Task: the straight middle of a robot's forearm, between a cast bend and a wrist piece. Take the bend-side end as z = 0; the other end is at z = 367.

Both neighbours are 75 mm across outside and should run on without a step. Each enters with a spigot 67.94 across and 28 long, which has eight M3 threads spaced evenly round it, 14 mm from the tube's end. The threads at one end stand in line with those at the other. The neighbours' own bore is 57, and the robot's wiring runs through it.

With the arm stretched out and loaded, the tube bends with about 110 N·m at z = 0, and less toward the wrist. Weight counts, because the shoulder has to hold it. A torch cable is strapped round the outside, and users will knock the arm against steel. One per robot, 300 robots a year.

Drawn 6061-T6 tube of 75 × 4 mm already has the right outside, so only the ends are machined: bored to 68 mm for 28.5 mm, which leaves 0.06 mm for the spigots and for retaining compound. The middle stays at 67, as drawn.

Eight holes at each end are countersunk, so the middle of each screw head lies 0.1 mm under the surface. The tube curves away beside it, and there the flat head's edge stands at most 0.05 mm proud, too little for the strap and cable to catch on. The countersinks set the wall. Of the 3.5 mm left at the ends, about 1.7 remains under each head.

Strength is ample. The bored end has a section modulus of 13,400 mm³, and the countersinks take about a quarter of its outer skin, so 110 N·m gives roughly 11 MPa. The spare thickness goes to dent resistance, and the tube still weighs only 0.9 kg.

The part in CadQuery (millimetres):

```python
"""Forearm tube."""

import cadquery as cq

CLEAR = {2.5: 2.9, 3: 3.4, 4: 4.5, 5: 5.5, 6: 6.6, 8: 9}
SUNK_HEAD = 2.24  # ISO 10642: head diameter over thread diameter
SINK = 0.1  # the middle of a countersunk head lies this far under a round face
LEAD = 0.5  # lead-in chamfer


class Seat:
    """A socket on a spigot, held by a ring of radial countersunk screws."""

    def __init__(self, outside, spigot, screw, count):
        self.outside, self.spigot, self.screw, self.count = outside, spigot, screw, count
        self.angles = [(k + 0.5) * 360 / count for k in range(count)]


FORE_D, FORE_BORE, FORE_LAP = 75, 67, 28  # forearm tube
FORE_SEAMS = (105, 472)  # the tube's ends, from the elbow's axis
FORE_SEAT = Seat(FORE_D, 68, 3, 8)


def turned(points):
    """A round piece from half its section, as (radius, z)."""
    return cq.Workplane("XZ").polyline(points).close().revolve(360, (0, 0), (0, 1))


def socket_holes(body, seat, z):
    """Countersunk holes through a socket's wall."""
    head, hole, deep = SUNK_HEAD * seat.screw / 2 + SINK, CLEAR[seat.screw] / 2, (seat.outside - seat.spigot) / 2 + 1
    sunk = turned([(0, 0.1), (head + 0.1, 0.1), (hole, hole - head), (hole, -deep), (0, -deep)])
    sunk = sunk.rotate((0, 0, 0), (0, 1, 0), 90).translate((seat.outside / 2, 0, z))
    for angle in seat.angles:
        body = body.cut(sunk.rotate((0, 0, 0), (0, 0, 1), angle))
    return body


FORE_SCREWS = [FORE_SEAMS[0] + FORE_LAP / 2, FORE_SEAMS[1] - FORE_LAP / 2]


def forearm_tube_section():
    (a, b), r, bore, deep = FORE_SEAMS, FORE_D / 2, FORE_SEAT.spigot / 2, FORE_LAP + LEAD
    return [
        (bore + LEAD, a),
        (r, a),
        (r, b),
        (bore + LEAD, b),
        (bore, b - LEAD),
        (bore, b - deep),
        (FORE_BORE / 2, b - deep),
        (FORE_BORE / 2, a + deep),
        (bore, a + deep),
        (bore, a + LEAD),
    ]


def make_forearm_tube():
    """z runs from the elbow's axis toward the wrist, so the tube's bend-side end, the brief's z = 0, lies at z = 105."""
    tube = turned(forearm_tube_section())
    for z in FORE_SCREWS:
        tube = socket_holes(tube, FORE_SEAT, z)
    return tube


result = make_forearm_tube()
```
